- Side wall of a furnace chamber at 1100 °C. It holds the heating coils and lets them radiate inward.
- Datum, mm: depth from the chamber's side face; length from the front board; height from the chamber's axis.
- Fits between front and rear boards, 260 apart, and in rebates of floor and roof at heights ±83. A closing board lies behind it at depth 25.
- One element: four coils, 20 outside, from length 26 to 234, axes at depth 14, heights ±16.5 and ±49.5. Each sits on a ceramic tube, 16 x 259.
- 1.4 mm wire joins neighbouring coils at alternate ends. Two 4 mm rods leave to the rear at heights ±66.
- 1 kW per wall; the wire reaches 1330 °C and is soft.
- The element must lift out for replacement.
- 800 a year.

Soft wire at 1330 °C needs support along its whole length, yet must see the chamber. I use fibre board of the 1430 °C grade, sawn to 25 x 260 x 166 mm and routed.

Every cut is made from the back, and the element is laid in the same way. Each coil gets a room 23 mm wide, which leaves 1.5 mm on either side. The room stops 3 mm short of the chamber's face, and a slit 7 mm wide and 210 mm long goes through. The lips left beside it are 8 mm wide, so a 20 mm coil can't fall out.

The ceramic tubes carry the coils. They lie in 16.5 mm channels that run the full length, with their floor at depth 6. Ways 6 mm wide take the wire between rows, and the rods to the rear.

Between the rooms 10 mm of board remains. Grooves that stop inside the board end in the cutter's radius.

CAD program (CadQuery, mm):

```python
"""Heater wall.

x is the depth + 75, y the length + 60, z the height.
"""

import cadquery as cq
from math import asin, atan2, degrees, hypot

BOTH = (-1, 1)
MOUTH = 75
END_Y = 320
WALLS_Y = 60
HEATER_T = 25
REBATE = 8
HOT_X = MOUTH + HEATER_T
ROW_PITCH, ROW_Y, GROOVE_W, GROOVE_L = 33, 190, 7, 210
ROWS = [ROW_PITCH * (i - 1.5) for i in range(4)]
COIL_R = 9.3
COIL_PITCH = 3.5
COIL_TURNS = 59
COIL_X = HOT_X - 11
LIP = 3
ROOM_W = 23
WAY_W = 6
CROSS = degrees(asin(2 * COIL_R / ROW_PITCH))  # slant of the wire from row to row
COIL_L = COIL_PITCH * (COIL_TURNS + CROSS / 180)
COIL_Y = (ROW_Y - COIL_L / 2, ROW_Y + COIL_L / 2)
TUBE_D = 16
ROD_D = 4
ROD_Z = 2 * ROW_PITCH
ROD_EYE = 5
GROOVES = ([((WALLS_Y, z), (END_Y, z), TUBE_D + 0.5, COIL_X - TUBE_D / 2) for z in ROWS]  # from, to, width, floor
           + [((COIL_Y[0], z), (COIL_Y[1], z), ROOM_W, MOUTH + LIP) for z in ROWS]
           + [((COIL_Y[i % 2], a), (COIL_Y[i % 2], b), WAY_W, COIL_X - WAY_W) for i, (a, b) in enumerate(zip([-ROD_Z - 3] + ROWS, ROWS + [ROD_Z + 3]), 1)]
           + [((COIL_Y[1] - ROD_EYE, s * ROD_Z), (END_Y, s * ROD_Z), WAY_W, COIL_X - ROD_D / 2) for s in BOTH]
           + [((ROW_Y - (GROOVE_L - GROOVE_W) / 2, z), (ROW_Y + (GROOVE_L - GROOVE_W) / 2, z), GROOVE_W, MOUTH) for z in ROWS])


wall = cq.Workplane("XY", origin=(MOUTH, WALLS_Y, 0)).box(
    HEATER_T, END_Y - WALLS_Y, 2 * (MOUTH + REBATE), centered=(False, False, True)
)
for a, b, width, floor in GROOVES:
    dy, dz = b[0] - a[0], b[1] - a[1]
    groove = (
        cq.Workplane("YZ", origin=(floor, 0, 0))
        .center((a[0] + b[0]) / 2, (a[1] + b[1]) / 2)
        .slot2D(hypot(dy, dz) + width, width, degrees(atan2(dz, dy)))
        .extrude(HEATER_T)
    )
    wall = wall.cut(groove)

result = wall
```
